In the ion source of a gas analyzer, thin electrodes are stacked on M1.6 screws and must stay insulated from the screws and from each other at up to about 200 V, in high vacuum, beside a 6 W filament and through bakes at 200 °C. One part is wanted for all 13 places, or 3,900 a year: it keeps neighbouring metal faces 1.5 mm apart and centres on a 3.2 mm hole, which is either right through a 0.61 mm plate or a blind seat 0.7 mm deep. Two of the blind seats are in the tops of posts only 4.5 mm across. Some have a plate lying on top, others a 4 mm spring washer under the screw head, and two stand in ceramic slots 5.4 mm wide.

At 3,900 a year one shape for every place pays, and it should need no machining. Alumina insulates and bears the heat, and a collar with a short spigot can be pressed along its axis and fired.

The collar is 1.5 mm high, which is the gap asked for. Its 5 mm diameter bears on a 0.9 mm wide ring outside the 3.2 mm hole (0.65 mm on the two posts, which it overhangs by 0.25 mm a side), carries the whole 4 mm washer, and leaves 0.2 mm a side in the slots.

The spigot is 3 mm across, so a plate can shift only 0.1 mm on it, and its wall stands between the plate's edge and the screw. It is 0.5 mm long. In a 0.61 mm plate that stops 0.11 mm short of the bush below, so the collars clamp the plate and not each other; in a blind seat it stays off the bottom.

The 1.8 mm hole passes the M1.6 screw. The ceramic has no thread and is loaded only in compression.

The model, in build123d:

```python
"""Bush."""

from types import SimpleNamespace as Sizes
from build123d import *

M1_6 = Sizes(d=1.6, pitch=0.35, clear=1.8, loose=2, head=3, key=1.5)
BUSH_D = 5
BUSH_H = 1.5
BUSH_SPIGOT_D = 3
BUSH_SPIGOT_H = 0.5
UP = (Align.CENTER, Align.CENTER, Align.MIN)
DOWN = (Align.CENTER, Align.CENTER, Align.MAX)

with BuildPart() as bush:
    Cylinder(BUSH_D / 2, BUSH_H, align=UP)
    Cylinder(BUSH_SPIGOT_D / 2, BUSH_SPIGOT_H, align=DOWN)
    Hole(M1_6.clear / 2)

result = bush.part
```
